- The middle piece of a mannequin's shoulder, where two crossing axes meet.
- Datum: their crossing; x to the torso along the shoulder pin, z to the front along the abduction axis.
- The pin, 16 mm thick, turns in two bushes, 18 mm outside and 10 mm long. A groove round the pin, 13 mm across from x = -4 to 4, clears the tip of the M6 screw behind, which reaches 1.7 mm into the bore. Brake washers bear on this part at x = -15 and 25.
- A fork holds it between cheeks at z = ±21, with a 1 mm friction washer behind. The pivot behind is a shoulder screw, 8 mm with M6 thread; in front it is an 8 mm dowel.
- 8 mm stop pins: one in each z face at x = 16.5, and one in the torso face at y = 11.7, z = -11.7.
- Room: a radius of 32 mm about z, for the swing.
- Load: 34 N m in any direction.
- 200 a year, two in each mannequin.

The bearing faces already fix 40 mm along x and 40 mm along z. The part is therefore a 32 mm slice of 40 mm square aluminium bar, drilled and reamed in a jig and anodised.

One 18 mm bore runs right through, with a bush at each end. Their centres are 30 mm apart, so 34 N m puts 1.1 kN on each. The M6 screw from behind enters between the bushes, and has about 7 mm of thread before it reaches the bore.

The slice is not central. It reaches 19 mm on the side of the torso-face stop pin, which leaves 3 mm of metal outside that pin's hole, and 13 mm on the other. Its farthest corner is then 31.4 mm from the abduction axis, just inside the free radius.

Both abduction stops together take 34 N m / 16.5 mm = 2.1 kN.

The part in CadQuery (millimetres):

```python
"""Shoulder link. The shoulder pin turns in its bore, along x. It swings about z on a dowel in front and a friction pivot behind, with a stop pin in each cheek."""

import math
import cadquery as cq

LINK_X, LINK_Y, LINK_HALF, LINK_PIN_IN, FLEXION_STOP = (-15, 25), (-13, 19), 20, 7, -45  # about the crossing of the shoulder pin's axis and the abduction axis
LINK_THICK = 4
STOP_R = 16.5
PIVOT_D = 8
PIVOT_SEAT = 3
PIVOT_HOLE = PIVOT_D + 0.1
LINK_PIN = 16
JOURNAL_BUSH = (18, 10)
JOURNAL_WASHER = 2


def blind_hole(plane, points, d, depth):
    """A drilled hole with the drill's point."""
    drill = (
        cq.Workplane("XZ")
        .polyline([(0, 0), (d / 2, 0), (d / 2, -depth), (0, -depth - 0.3 * d)])
        .close()
        .revolve(360, (0, 0), (0, 1))
        .val()
    )
    return cq.Workplane(plane).pushPoints(points).eachpoint(lambda loc: drill.moved(loc), True)


def polar(r, degrees):
    return r * math.cos(math.radians(degrees)), r * math.sin(math.radians(degrees))


LINK_BACK, LINK_FRONT = (cq.Plane((0, 0, way * LINK_HALF), (1, 0, 0), (0, 0, way)) for way in (-1, 1))
LINK_LENGTH = LINK_X[1] - LINK_X[0]
LINK_END = cq.Plane((LINK_X[1], 0, 0), (0, 1, 0), (1, 0, 0))
KEYED_TOP = JOURNAL_WASHER + LINK_THICK

link = (
    cq.Workplane("XY", origin=(LINK_X[0], LINK_Y[0], -LINK_HALF))
    .box(LINK_LENGTH, LINK_Y[1] - LINK_Y[0], 2 * LINK_HALF, centered=False)
    .faces(">X")
    .workplane(origin=(0, 0, 0))
    .hole(JOURNAL_BUSH[0])
)
# Breaks the mouth of the bore.
link = link.faces("<X or >X").edges("%CIRCLE").chamfer(0.5)

link = (
    link.cut(blind_hole(LINK_FRONT, [(0, 0), (STOP_R, 0)], PIVOT_HOLE, LINK_PIN_IN))
    .cut(blind_hole(LINK_BACK, [(STOP_R, 0)], PIVOT_HOLE, LINK_PIN_IN))
    .cut(blind_hole(LINK_END, [polar(STOP_R, FLEXION_STOP)], PIVOT_HOLE, LINK_PIN - KEYED_TOP))
    .cut(blind_hole(LINK_BACK, [(0, 0)], PIVOT_HOLE, PIVOT_SEAT))
    .cut(cq.Workplane(LINK_BACK).circle(6 / 2).extrude(-LINK_HALF))
)

result = link
```
